- Two of these clamp a toothed plastic disc between them to make a free-running track wheel. One hub lies on each side.
- Disc: 6.35 mm thick, 25.4 mm centre bore, four M6 bolts on a 54 mm circle. The hubs must centre it.
- Bearing: one flanged bronze bush, 15.925 mm outside, held by both hubs. It is 20.6 mm long under its flange and must pass right through hub, disc and hub.
- The M6 hexagon heads, 10 mm across flats, bear on the hubs.
- Load: the track pulls the wheel with up to 180 N, shared by two hubs.
- Outdoors, with grit and knocks.
- 400 a year.

With 90 N on each hub, strength is no issue; knocks, grit and price matter more. I rout the hub from HDPE sheet in a single set-up with its pilot upward, so pilot, bore and bolt holes share one centre.

The pilot is 25.3 mm in the disc's 25.4 mm bore and 2.8 mm high. Two pilots take 5.6 of the disc's 6.35 mm, so they never meet and the bolts always clamp the disc.

The flange is 6.35 mm thick. Hub, disc and hub then make 19.05 mm, and the 20.6 mm bush passes through with its end standing out. The bore is 15.825 mm, 0.1 mm under the bush, which suits a press fit in soft plastic.

At 70 mm outside diameter the flange supports the whole of each bolt head, whose corners reach 33 mm from the centre.

The model, in FreeCAD:

```python
"""Idler hub. Its pilot centres the disc, and one bush runs through both hubs."""

import math
import FreeCAD as App
import Part
from FreeCAD import Vector

DISC_T = 6.35
BOLT_CIRCLE, BOLT_HOLE = 54, 6.6
IDLER_HUB_D, IDLER_SEAT = 70, 15.825  # the bush is 0.1 larger
IDLER_PILOT_D, IDLER_PILOT_H = 25.3, 2.8
CHAMFER = 0.5


def polar(radius, angle):
    return radius * math.cos(math.radians(angle)), radius * math.sin(math.radians(angle))


BOLT_HOLES = [polar(BOLT_CIRCLE / 2, 90 * k) for k in range(4)]

bottom = Vector(0, 0, -IDLER_PILOT_H)
hub = Part.makeCylinder(IDLER_PILOT_D / 2, IDLER_PILOT_H, bottom)
hub = hub.fuse(Part.makeCylinder(IDLER_HUB_D / 2, DISC_T)).removeSplitter()
hub = hub.cut(Part.makeCylinder(IDLER_SEAT / 2, IDLER_PILOT_H + DISC_T + 2, bottom - Vector(0, 0, 1)))
hub = hub.Solids[0]
hub = hub.makeChamfer(CHAMFER, [e for e in hub.Edges if e.CenterOfMass.z < -IDLER_PILOT_H + 0.01])
hub = hub.cut([Part.makeCylinder(BOLT_HOLE / 2, DISC_T + 2, Vector(x, y, -1)) for x, y in BOLT_HOLES])

result = hub
Part.show(result)
```
